A palletizing station's base has an upright steel wall, 10 mm thick, with a steel box beam running beside it, and this piece ties the two together at four places on each side. Measured from the wall's outer face, the beam's inner face is 73 mm away; the beam is 80 mm wide, has outer corners rounded to 16 mm and lies between 109 and 209 mm above the floor, a flat deck rests on top of it, and truck forks pass below, so nothing may hang lower than 90 mm. Half the station's weight, 2.2 kN, may come on one piece at the beam, upwards or downwards; the hall is dry, and 2,400 pieces are needed a year.

The piece is a short cantilever between two weldable steel faces, so a flat plate on edge does the work. I cut it by laser from S235, 73 mm long to fill the gap and 100 mm high to match the beam. That height gives an upright weld of 100 mm at the wall and of 68 mm at the beam, on the flat between its rounded corners. It also keeps the top level under the deck and leaves the fork space free.

With the load at the beam's middle, the bending moment at the wall is 2,200 N x 113 mm = 249 N·m. A section 10 mm thick and 100 mm high has a modulus of 16,700 mm³, so the stress is about 15 MPa. Strength would allow thinner plate, but 10 mm equals the wall, so both sides of that weld take heat alike and one sheet serves both. There are no holes or bends. Tumbling breaks the cut edges before welding.

The part in CadQuery (millimetres):

```python
"""Outrigger, drawn lying flat: x runs from the wall's outer face to the beam, y is the height above the floor, and z the thickness."""

import cadquery as cq

BASE_WIDTH = 746
DECK_Z = 212
DECK = 3
DECK_PLAY = 2
FLOOR_WIDTH = 410
WALL_PLATE = 10
BEAM = (80, 100, 8)
FRAME_TOP = DECK_Z - DECK
FRAME_SIDE, WALL_OUTSIDE, BEAM_UNDERSIDE = BASE_WIDTH / 2 - DECK - DECK_PLAY, FLOOR_WIDTH / 2 + WALL_PLATE, FRAME_TOP - BEAM[1]


def make_outrigger():
    return (
        cq.Workplane("XY", origin=(0, BEAM_UNDERSIDE, 0))
        .box(FRAME_SIDE - BEAM[0] - WALL_OUTSIDE, FRAME_TOP - BEAM_UNDERSIDE, WALL_PLATE, centered=False)
    )


result = make_outrigger()
```
